This piece hangs a row of six dispensing needles from a moving head, and lets a technician set their height by 4 mm up or down without turning the row askew. The needles' tips may shift sideways by 0.3 at most.

All heights are from the underside of the needle clamp, and widths from the middle of the row.
- Clamp: 70 wide, 21 high. Its rear face has M3 threads 9 either side of the middle, 16 up.
- Head plate: its front face is 4 behind the clamp's rear face and spans heights 92 to 133. It has M4 threads in the middle at 102 and 123, and 3 mm dowels, standing out by 3, at 8 to the left as seen from the front, heights 97 and 125.
- The needles' tips are 43 below the datum. Hoses rise in front.

If the head strikes something, 125 N acts at the clamp's mid-height, square to the plate. Reagents drip here. Yearly need: 120.

The gap between clamp and head plate is 4 mm, so a flat bar 4 thick fills it. It is 28 wide and 122 long, from 11 to 133 up.

A blow away from the plate bends it most at the lower screw's washer, where slots leave 20.6 mm of width. At the lowest setting, 125 N x 91 mm / 55 mm³ gives 207 MPa. Stainless 304 stands the drips but yields from about 205, so a full blow may bend it slightly.

Two 4.5 slots pass the M4 screws with 4 mm of travel each way. Two more, 3.04 wide, run on the dowels. Their play of 0.04 over 28 mm becomes 0.24 at the tips, 168 below the upper dowel, so the row stays within 0.3.

The laser cuts the outline. The guide slots are milled, since a laser won't hold 3.04 closely enough. Countersunk holes centre the clamp.

The model, in CadQuery:

```python
"""Drop bar. Its slots set the needles' height; the key goes in from the front, between the middle hoses.
x runs back from the needle row, and y to the left as seen from the front."""

import cadquery as cq

CLAMP_T = 10
DROP_T = 4
DROP_W = 28
DROP_TRAVEL = 4
WELL_PITCH = 9  # ANSI/SLAS 4
CLEAR = {2: 2.4, 2.5: 2.9, 3: 3.4, 4: 4.5, 5: 5.5, 6: 6.6}

HEAD_PLATE_X = CLAMP_T / 2 + DROP_T
DROP_GUIDES, DROP_GUIDE_W = [(8, 97), (8, 125)], 3.04
HEAD_PLATE_Z = (92, 133)
DROP_SCREWS = (102, 123)
CLAMP_SCREWS = [(s * WELL_PITCH, 16) for s in (-1, 1)]
DROP_BAR_Z = (11, HEAD_PLATE_Z[1])

result = (
    cq.Workplane("YZ", origin=(CLAMP_T / 2, 0, 0))
    .moveTo(0, sum(DROP_BAR_Z) / 2)
    .rect(DROP_W, DROP_BAR_Z[1] - DROP_BAR_Z[0])
    .extrude(DROP_T)
    .edges("|X")
    .fillet(2)
    .faces(">X")
    .workplane(origin=(HEAD_PLATE_X, 0, 0))
    .pushPoints([(0, z) for z in DROP_SCREWS])
    .slot2D(2 * DROP_TRAVEL + CLEAR[4], CLEAR[4], 90)
    .cutThruAll()
    .pushPoints(DROP_GUIDES)
    .slot2D(2 * DROP_TRAVEL + DROP_GUIDE_W, DROP_GUIDE_W, 90)
    .cutThruAll()
    .pushPoints(CLAMP_SCREWS)
    .cskHole(CLEAR[3], 2 * 1.12 * 3, 90)
)
```
